The plate of a DN200 pendulum valve swings 70° about a shaft 189 mm from the bore axis to throttle the flow, and closes the 200 mm bore when a ring presses it up. Taking its sealing underside as z 0, the ring's O-ring, 3.5 mm cord, touches at radius 107.75 mm, and the flat seat above lies at z 13 mm, outside radius 101 mm; the shaft's 18.8 mm end has two flats at right angles, 7 mm from its axis, between ledges at z -6 and 12.06 mm, and an M8 thread at z 3 mm, 75° from the line to the bore, for a single screw. Every year 400 plates are needed, each to cross a 0.5 mm gap to the seat without tilting, bear 1.2 bar from either side and last 150,000 closings at up to 120 °C in halogen gas.

Stiff across the bore but soft in its arm: the plate needs both, from one piece of 6061-T6, milled from stress-relieved plate.

The disc is 9.5 mm thick and sags an estimated 0.2 mm under 1.2 bar; at 5 mm it would sag (9.5 / 5)³ = 7 times as much. Its radius of 112 mm reaches 2.5 mm past the O-ring, and the underside is lapped for it. A rim from radius 102 to 106 mm rises to z 12.5 mm and meets the seat, 0.5 mm away.

A slot through the 12 mm arm leaves two leaves, each 2 mm thick and about 50 mm long. They bend as a parallelogram, so the disc stays level. Their stress is 3 × 69,000 × 2 × 0.5 / 50² = 83 MPa, modest for many closings. If the flank of the hub's vee ran on across the arm, it would break into the slot over the last 2.8 mm of the arm's width and leave a sharp edge at the leaves' roots, where they are stressed most. The flank therefore ends 11 mm from the shaft's axis, measured toward the bore, and the fork runs on from there square to the arm, so that 7 mm of wall stays before the slot.

The hub is 18 mm high and fits the ledges with 0.06 mm play. The screw draws its vee onto both flats, which removes play in rotation.

The model, in OpenSCAD:

```openscad
// Plate.

$fn = 256;
eps = 0.01;

PIVOT = [-110, 154];
FLOOR = 26;
CEILING = 51;
STROKE = 2;
RING_Z = FLOOR + STROKE + 0.5;
RING_H = 9.5;
PLATE_R = 112;
PLATE_Z = RING_Z + RING_H;
PLATE_H = 9.5;
SEAT_GAP = 0.5;
RIM_RI = 102;
RIM_RO = 106;
RIM_TOP = CEILING - SEAT_GAP - PLATE_Z;
ARM_L = norm(PIVOT);
ARM_W = 40;
ARM_H = 12;
ARM_FILLET = 15;
ARM_SLOT = [58, 8];  // parts the arm into two leaves, on which the plate crosses the seat gap and stays level
ARM_SLOT_X = 47;
HUB_L = 28;
HUB_SEAT = 23;
HUB_DROP = 6;
HUB_TURN = 15;  // turns the screw from square to the arm to 75° from the line to the bore
HUB_R = 4;
HUB_Z = (ARM_H - HUB_DROP) / 2;
VEE = 7;
VEE_RELIEF = [8, 3.5];
FORK_X = 11;  // here the vee's flank ends and the fork runs on square to the arm, clear of the slot
CLEAR_M8 = 9;

module hub_outline() {
    intersection() {
        rotate(HUB_TURN)
            offset(r = HUB_R) offset(delta = -HUB_R)
                square([HUB_L, 2 * HUB_SEAT], center = true);
        translate([-ARM_W, ARM_W / 2 - 2 * ARM_W])
            square(2 * ARM_W);
    }
}

// The arm, flared by fillets into a disc of the given radius.
module arm_outline(radius) {
    y = ARM_W / 2 + ARM_FILLET;
    x = ARM_L - sqrt(pow(radius + ARM_FILLET, 2) - y * y);
    difference() {
        polygon([
            [0, -ARM_W / 2], [x, -ARM_W / 2], [x, -y],
            [ARM_L, 0],
            [x, y], [x, ARM_W / 2], [0, ARM_W / 2]
        ]);
        for (side = [-1, 1])
            translate([x, side * y]) circle(ARM_FILLET);
    }
}

module disc(radius, height) {
    translate([ARM_L, 0, 0]) cylinder(r = radius, h = height);
}

// A square whose two near sides are the shaft's flats.
module vee() {
    rotate(45) translate([-VEE, -VEE]) square(ARM_W);
}

module fork() {
    rotate(HUB_TURN) {
        offset(r = VEE_RELIEF[1]) offset(delta = -VEE_RELIEF[1])
            intersection() {
                vee();
                rotate(-HUB_TURN)
                    translate([FORK_X - 2 * ARM_W, -ARM_W])
                        square(2 * ARM_W);
            }
        translate([0, -VEE_RELIEF[0]]) circle(VEE_RELIEF[1]);
    }
}

module arm_slot() {
    translate([ARM_SLOT_X, ARM_H / 2])
        hull()
            for (side = [-1, 1])
                translate([side * (ARM_SLOT[0] - ARM_SLOT[1]) / 2, 0])
                    circle(d = ARM_SLOT[1]);
}

difference() {
    union() {
        disc(PLATE_R, PLATE_H);
        linear_extrude(PLATE_H) arm_outline(PLATE_R);
        disc(RIM_RO, RIM_TOP);
        linear_extrude(ARM_H) arm_outline(RIM_RO);
        translate([0, 0, -HUB_DROP])
            linear_extrude(HUB_DROP + ARM_H) hub_outline();
    }

    // Recess inside the rim
    translate([0, 0, PLATE_H]) disc(RIM_RI, RIM_TOP - PLATE_H + eps);

    linear_extrude(2 * (ARM_H + eps), center = true) fork();

    rotate([90, 0, 0])
        linear_extrude(2 * ARM_W, center = true) arm_slot();

    // Hub screw
    rotate(HUB_TURN)
        translate([0, 0, HUB_Z])
            rotate([90, 0, 0])
                cylinder(d = CLEAR_M8, h = HUB_SEAT + eps);
}
```
